Two gears of a servo turn freely on this fixed axle, one above the other, in grease. From the blind floor that it stands on, bronze bushes with 2 H7 bores hold it from 0 to 2 and from 10.75 to 12.75 mm, and the housing closes above it at 14.1; the gears fill the space between, with bores of 2.03 below and 2 H7 above. At stall the upper gear pushes sideways with 228 N at 6.7 and 109 N at 9.55, both the same way, and any slack here shows as free play at the output; 20,000 are needed a year.

Bending settles the steel. Taken as point loads between the bushes' inner faces, 8.75 apart, the two forces give about 570 N mm. A 2 mm pin has a section modulus of 0.78 mm³, so it sees some 730 MPa. Bearing steel 100Cr6 at 60 HRC carries that, and its hard surface suits bronze bores.

The pin is plain, so it can be cut and chamfered from wire in a header, hardened, and ground centreless. Ground to 1.995, it has 0.005 of play in a bore at nominal size: free to assemble, with little slack.

It's 13.85 long, which fills both bushes and leaves 0.25 below the closed top. The housing shuts it in, so it needs no head, groove or clip. Both ends have 0.15 chamfers to find the bores.

The model, in FreeCAD:

```python
"""Long pin."""

import FreeCAD as App
import Part
from FreeCAD import Vector

HEIGHT = 26.9
WALL = 1.1
BREAK = 0.15
CEILING = HEIGHT - WALL
FIRST_GEAR_Z = 13.7
PIN_D = 1.995
PIN_FLOAT = 0.25
BUSH_L = 2
CENTRE_BUSH_Z = FIRST_GEAR_Z - BUSH_L
LONG_PIN_L = CEILING - PIN_FLOAT - CENTRE_BUSH_Z
d = PIN_D
length = LONG_PIN_L

piece = Part.makeCylinder(d / 2, length)
rims = [e for e in piece.Edges if isinstance(e.Curve, Part.Circle)]
piece = piece.makeChamfer(BREAK, rims)

result = piece
Part.show(result)
```
